The drive wheels of a small floor toy share one axle; please design it.

Place x = 0 at the middle of the toy. Two acetal wheel hubs with 1.95 mm bores occupy x = 9.1 to 12.4 on each side and should end flush with the axle. An acetal mitre gear with the same bore sits from x = 2.6 to 5.3, and its position sets the mesh. The axle turns in two plastic bearings of 2.2 mm bore, from 5.4 to 8.9 mm on each side. The mating gear's shaft ends 2.6 mm above the axle's centre line.

The torque reaches 25 mN m in drive and 50 mN m when the toy is pushed. A child leaning on the toy adds 25 N at each wheel, centred at 11 mm. The floor brings damp and dust. One per toy, 300,000 a year.

Bending decides the material. From the wheel's centre at 11 mm to the middle of the bearing at 7.15 mm is 3.85 mm. At 25 N that gives 96 N mm, and 96 / 0.785 = 122 MPa in a 2 mm pin. A moulded acetal axle would break; steel has ample reserve.

The axle is 24.8 mm long, from one hub's outer face to the other's. Chamfers of 0.25 mm lead it into the bores.

The gear needs a definite stop, since its place sets the mesh. A collar 3.2 mm across and 0.6 mm thick is headed on from x = 2.0 to 2.6. It stays 1 mm below the mating gear's shaft. Cold heading forms it from wire without turning away stock, which suits 300,000 a year.

Knurls under the gear and both hubs carry the torque, so no keys or flats are needed. Nickel plating keeps rust off.

The part in build123d (millimetres):

```python
"""Axle. z runs along the toy's x from the axle's end at x = -12.4, so the toy's middle is at z = 12.4. The knurls under the gear and both hubs are not drawn."""

from build123d import *

SHAFT = 2
COLLAR_D, COLLAR_T = 3.2, 0.6  # headed on a shaft, as the stop for what is pressed on it
LEAD_IN = 0.25
LOW = (Align.CENTER, Align.CENTER, Align.MIN)
MITRE_TOE = 2.6
DRIVE_IN = 9.5
HUB_W = 2.9
AXLE_L = 2 * (DRIVE_IN + HUB_W)
AXLE_COLLAR = AXLE_L / 2 + MITRE_TOE - COLLAR_T
length = AXLE_L
collar = AXLE_COLLAR

with BuildPart() as shaft:
    Cylinder(SHAFT / 2, length, align=LOW)
    chamfer(shaft.edges().filter_by(GeomType.CIRCLE), LEAD_IN)
    if collar:
        with Locations((0, 0, collar)):
            Cylinder(COLLAR_D / 2, COLLAR_T, align=LOW)

result = shaft.part
```
